- Purpose: inside the handle of a pool robot, this part carries a small magnet that works a reed switch as the owner moves a slider outside.
- Slider stem: Ø6 mm with flats 5 mm apart, parallel to the travel; it ends 1 mm below the upper face of this part. A pilot hole for a 2.2 mm thread-forming screw, 8 mm long, runs up its axis.
- A rubber ring, 6 × 1.5 mm, lies round the stem on the upper face and is squeezed to 1.2 mm; this part is its lower seat.
- Magnet: Ø5 × 2 mm, with its centre 16 mm from the stem's axis, along the travel. Its upper face is level with the ring's seat.
- Travel: 9 mm. The magnet must not swing sideways.
- Room: 21 mm between two ribs of the handle.
- The handle floods with pool water; 50,000 a year.

Stem and magnet are 16 mm apart, so the part is a flat bar with round ends, 26.5 × 10.5 mm. The width gives the squeezed ring, about 9 mm across, a full seat. ABS is stiff enough, doesn't disturb the magnet, and bonds well.

The thickness of 3 mm follows from the two recesses. The stem's end drops 1 mm into a socket with flats, which stops the bar from swinging, and leaves 2 mm under it for the screw's head to clamp. The magnet's pocket is Ø5.2 mm and 2 mm deep, so the magnet lies flush on a floor of 1 mm. It is glued there; the floor keeps it from dropping toward the switch if the glue fails.

Both recesses open on the upper face. The moulding tool therefore needs no slides, and a plain 2.6 mm hole takes the screw.

CAD program (CadQuery, mm):

```python
"""Magnet carrier. The origin is on its upper face, midway between the stem's axis (x = -8) and the magnet's (x = 8)."""

import cadquery as cq

DRAFT = 1
GLUE_PLAY = 0.2
HANDLE_WALL = 2.2
STEM_D, STEM_FLATS, STEM_L = 6, 5, 4.4
FRICTION_GAP = 1.2
CARRIER_T, CARRIER_REACH = 3, 16
SWITCH_MAGNET = (5, 2)  # 4 mT at the reed when on and 1 mT when off
SMALL = (2.2, 1.7, 2.6, 5)


def stem_section(play=0):
    return (
        cq.Sketch()
        .circle(STEM_D / 2 + play)
        .rect(2 * STEM_D, STEM_FLATS + 2 * play, mode="i")
    )


key = STEM_L - HANDLE_WALL - FRICTION_GAP
stem = (
    cq.Workplane("XY", origin=(-CARRIER_REACH / 2, 0, 0))
    .placeSketch(stem_section(0.08))
    .extrude(-key)
)
carrier = (
    cq.Workplane("XY")
    .slot2D(CARRIER_REACH + 10.5, 10.5)
    .extrude(-CARRIER_T, taper=DRAFT)
    .cut(stem)
    .moveTo(-CARRIER_REACH / 2, 0)
    .circle(SMALL[2] / 2)
    .cutThruAll()
    .moveTo(CARRIER_REACH / 2, 0)
    .circle((SWITCH_MAGNET[0] + GLUE_PLAY) / 2)
    .cutBlind(-SWITCH_MAGNET[1])
)

result = carrier
```
